On a drive wheel's shaft, a gear and a tapered roller bearing must be kept 21.75 mm apart. The shaft between them is 25 mm in diameter. The gear has a 30 mm bore with a keyway reaching 18.3 mm from the axis. The bearing turns the back of its inner ring, 37 mm across, to the gear. It needs a shoulder of at least 31 mm diameter there, and one wider than the ring could rub on the cage. A second gear, 92.3 mm across, turns on a parallel axis 62.1 mm away and occupies the stretch from 3 to 19 mm off the first gear's face. The part passes on a thrust of up to 5 kN from the gear to the bearing and turns with the shaft in oil. 400 a year.

The two ends want different diameters. A plain 30 mm ring would fall inside the gear's bore, so the gear end gets a flange 40 mm across, which bears outside the keyway. It is only 2 mm thick and stays 1 mm clear of the neighbouring gear.

The body is 30 mm across. It passes the neighbour, whose teeth come within 62.1 − 46.2 = 15.9 mm of the axis, with 0.9 mm to spare. But it is too small for the shoulder that the bearing's inner ring needs: inside a 0.3 mm chamfer its end face would be only 30 − 0.6 = 29.4 mm across, not 31 mm. A body of 31.6 mm would do, but would pass the neighbour with only 0.1 mm to spare. So the last 1.75 mm is a collar 34 mm across. With the same chamfer that gives a face of 33.4 mm, within the ring's 37 mm, and the collar starts 21.75 − 1.75 = 20 mm off the gear, 1 mm beyond the neighbour.

The bore is 25.1 mm, so it slides over the bearing seat. The thrust shears the flange with only 5,000 / (π × 30 × 2) = 27 MPa, but it bends it harder. Spread evenly over the gear's face, it acts 2.6 mm outside the flange's root and gives 6 × 5,000 × 2.6 / (π × 30 × 2²) = 207 MPa. Free-cutting steel, turned from cold-drawn 42 mm bar, yields at about 300 MPa and is enough. What matters is that the two end faces are parallel, because they align the bearing.

The part in build123d (millimetres):

```python
"""Output spacer."""

import math
from build123d import *

EDGE = 0.5  # lead-in chamfer
SEAL_LEAD = 1.25
SEAL_LEAD_ANGLE = 20
SLOW_W = 26
B30205 = (25, 52, 16.25)
BOX_T = 76
SPACER_D, SPACER_FLANGE_D, SPACER_FLANGE_T = 30, 40, 2
SPACER_COLLAR_D, SPACER_COLLAR_T = 34, 1.75  # the shoulder for the bearing's inner ring; it starts beyond the neighbouring gear
S_SLOW = 17
S_TAIL_END = BOX_T + 5
S_TAIL = S_TAIL_END - B30205[2]


def outline(corners, plane=Plane.XY):
    """A polygon; a third number rounds that corner."""
    with BuildSketch(plane) as sketch:
        with BuildLine():
            Polyline(*[corner[:2] for corner in corners], close=True)
        make_face()
        for x, y, radius in (corner for corner in corners if len(corner) > 2):
            fillet(sketch.vertices().sort_by_distance((x, y, 0))[0], radius)
    return sketch.sketch


def half_section(outside, inside=None):
    """The section to revolve, between two contours of (diameter, z) that both run toward +z."""
    inside = inside or [(0, outside[0][1]), (0, outside[-1][1])]
    return outline([(d / 2, *rest) for d, *rest in outside + inside[::-1]], Plane.XZ)


def steps(start, rows, origin=0, bore=False, edge=EDGE, track=None):
    """The contour of a shaft or bore through rows of (diameter, end), with its free edges chamfered; the diameter track has a seal's lead."""
    contour, way = [], 1 if bore else -1
    for k, (d, end) in enumerate(rows):
        for z, neighbour, inward in ((start, k - 1, 1), (end, k + 1, -1)):
            size = min(edge, way * (rows[neighbour][0] - d) / 4) if 0 <= neighbour < len(rows) else edge
            rise, run = (SEAL_LEAD, SEAL_LEAD / math.tan(math.radians(SEAL_LEAD_ANGLE))) if d == track else (size, size)
            corner = [(d + 2 * way * rise, z - origin), (d, z - origin + inward * run)] if size > 0.1 else [(d, z - origin)]
            contour += corner[::inward]
        start = end
    return contour


def turned(outside, inside=None):
    with BuildPart() as piece:
        revolve(half_section(outside, inside), Axis.Z)
    return piece.part


SPACER_L = S_TAIL - S_SLOW - SLOW_W
OUTPUT_SPACER = (steps(0, [(SPACER_FLANGE_D, SPACER_FLANGE_T), (SPACER_D, SPACER_L - SPACER_COLLAR_T), (SPACER_COLLAR_D, SPACER_L)], edge=0.3),
                 steps(0, [(B30205[0] + 0.1, SPACER_L)], bore=True, edge=0.3))

result = turned(*OUTPUT_SPACER)
```
